This part closes the aft end of an oil-filled thruster pod and carries the propeller shaft and duct. Distances run aft from the pod housing's end face.

- Housing: 90 mm outside. Bore 78 mm to −13, then 76 mm from −16 to −27. Six radial M4 countersunk screws at −8, at 0° and every 60° on.
- Two angular contact bearings, 20 x 47 x 14 mm, from 14 to 42, thrust up to 280 N both ways; bore circlip 47 x 1.75.
- Shaft seal 20 x 35 x 7 mm behind them; oil 0.5 bar above the sea.
- Duct: four struts at 45° and every 90° on, seated on 90 mm diameter. Each has M6 screws at 27 and 43, inside 9.525 mm steel tubes that end 43.5 mm from the axis. Screws end at 34.5 mm; 4.2 kN each.
- Propeller hub from 59.
- Air must escape during filling. The pod then stands on its duct end, with a bleed plug in its forward cap, at the top.
- Sea water, 6,000 m; two a year.

Bearings, seal and spigot must run true to one another, so the part is turned from 6061-T6, from both ends, and hard anodised against the sea.

The spigot has two steps, like the housing. Its O-ring, 2 mm cord in a 1.55 mm groove, sits on the narrow one. So it passes the wider bore, where the screw holes open, with about 0.6 mm to spare and isn't cut.

The bearings stand against a 3 mm shoulder at the aft end. The circlip holds them forward and takes the propeller's forward thrust, which is small for it.

The duct's steel tubes stand in 9.6 mm counterbores, 1.5 mm deep, so the screws clamp metal on metal. The M6 threads are 11 mm deep and the screws fill 9 mm, 1.5 times their diameter. The drill stops 6 mm short of the bearing seat.

An M8 x 1 plug just behind the housing's face opens into the oil space. With the pod on its duct end it lets air out only until the oil reaches it; the rest rises and leaves through the cap's plug.

The part in FreeCAD (millimetres):

```python
"""Bearing carrier. z runs aft, and the pod housing's end face lies at z = 92."""

import FreeCAD as App
import Part
from FreeCAD import Vector

RAIL_ANGLES = (45, 135, 225, 315)
BLEED_THREAD = (8, 1)
POD_R = 45
POD_END = 92
CARRIER_Z = 66
CARRIER_END = 149
CARRIER_SEAT_R, CARRIER_SCREW_Z, CARRIER_BLEED_Z = 38, 84, 98
CARRIER_STEP_R, CARRIER_STEP_Z = 39, 79  # the O-ring passes the screw holes in the wider bore
MAIN_BEARING, MAIN_Z, SHAFT_SEAL, CIRCLIP = (20, 47, 14), 106, (20, 35, 7), (49.5, 1.75, 1.85)
SHOULDER_Z = MAIN_Z + 2 * MAIN_BEARING[2]
STRUT_ANGLES = RAIL_ANGLES
STRUT_SCREWS = (119, 135)
SLEEVE_FOOT_R = POD_R - 1.5
SLEEVE_SEAT_D = 9.6
PITCH = {3: 0.5, 4: 0.7, 5: 0.8, 6: 1, 8: 1.25, 10: 1.5, 12: 1.75}
LEAD_IN = 0.5
O_RINGS = {2: (1.55, 2.7), 3.5: (2.75, 4.3)}  # cord: groove depth and width


def around(r, angles, z=0):
    """Places on a circle, z along the axis and x pointing outward."""
    return [App.Placement(Vector(), App.Rotation(Vector(0, 0, 1), a)) * App.Placement(Vector(r, 0, z), App.Rotation())
            for a in angles]


def radial(r, angles, z=0):
    """Places on a circle whose z points outward."""
    return [p * App.Placement(Vector(), App.Rotation(Vector(0, 1, 0), 90)) for p in around(r, angles, z)]


def up(places, z):
    return [p * App.Placement(Vector(0, 0, z), App.Rotation()) for p in places]


def half_section(*points):
    """What is revolved about z, from (r, z) corners; a third number chamfers that corner."""
    outline = []
    for before, p, after in zip(points[-1:] + points[:-1], points, points[1:] + points[:1]):
        here = Vector(p[0], 0, p[1])
        if len(p) > 2:
            for q in (before, after):
                outline.append(here + (Vector(q[0], 0, q[1]) - here).normalize() * p[2])
        else:
            outline.append(here)
    return Part.Face(Part.makePolygon(outline + outline[:1]))


def groove(r, z, cord):
    """Corners of an O-ring's groove in a spigot of radius r, from z upward."""
    depth, width = O_RINGS[cord]
    return (r, z), (r - depth, z), (r - depth, z + width), (r, z + width)


def drilled(places, d, depth):
    """Cutters down from each place, standing 1 mm proud of it."""
    drill = Part.makeCylinder(d / 2, depth + 1, Vector(0, 0, -depth))
    return [drill.transformed(p.toMatrix()) for p in places]


def tapped(places, d, depth):
    """Blind threads: the tap drill runs three pitches deeper."""
    return drilled(places, d, depth) + drilled(places, round(d - PITCH[d], 1), depth + 3 * PITCH[d])


def bleed_port(place, depth):
    """For a taper plug, with the tap drill running on through the wall."""
    d, pitch = BLEED_THREAD
    return drilled([place], d, d + 2 * pitch) + drilled([place], d - pitch, depth)


CARRIER_SCREWS = radial(POD_R, range(0, 360, 60), CARRIER_SCREW_Z)
CARRIER_RING_Z = CARRIER_Z + 4
CARRIER_BLEED = radial(POD_R, [90], CARRIER_BLEED_Z)[0]


def make_bearing_carrier():
    r, step, seat, seal = CARRIER_SEAT_R - 0.03, CARRIER_STEP_R - 0.03, MAIN_BEARING[1] / 2, SHAFT_SEAL[1] / 2
    clip, seal_z = MAIN_Z - CIRCLIP[2], CARRIER_END - SHAFT_SEAL[2] - 0.5
    section = half_section((seat, CARRIER_Z, 1), (r, CARRIER_Z, 1), *groove(r, CARRIER_RING_Z, 2), (r, CARRIER_STEP_Z), (step, CARRIER_STEP_Z, LEAD_IN),
                           (step, POD_END), (POD_R, POD_END, LEAD_IN), (POD_R, CARRIER_END, LEAD_IN),
                           (seal, CARRIER_END, 0.4), (seal, seal_z), (seal - 3, seal_z), (seal - 3, SHOULDER_Z + 5), (seat - 3, SHOULDER_Z + 5), (seat - 3, SHOULDER_Z),
                           (seat, SHOULDER_Z), (seat, MAIN_Z), (CIRCLIP[0] / 2, MAIN_Z), (CIRCLIP[0] / 2, clip), (seat, clip))
    carrier = section.revolve(Vector(0, 0, 0), Vector(0, 0, 1), 360)
    holes = tapped(up(CARRIER_SCREWS, CARRIER_STEP_R - POD_R), 4, 10)
    feet = [p for z in STRUT_SCREWS for p in radial(SLEEVE_FOOT_R, STRUT_ANGLES, z)]
    holes += drilled(up(feet, POD_R - SLEEVE_FOOT_R), SLEEVE_SEAT_D, POD_R - SLEEVE_FOOT_R)
    holes += tapped(feet, 6, 11)
    holes += bleed_port(CARRIER_BLEED, POD_R - seat + 1)
    return carrier.cut(holes).removeSplitter()


result = make_bearing_carrier()
Part.show(result)
```
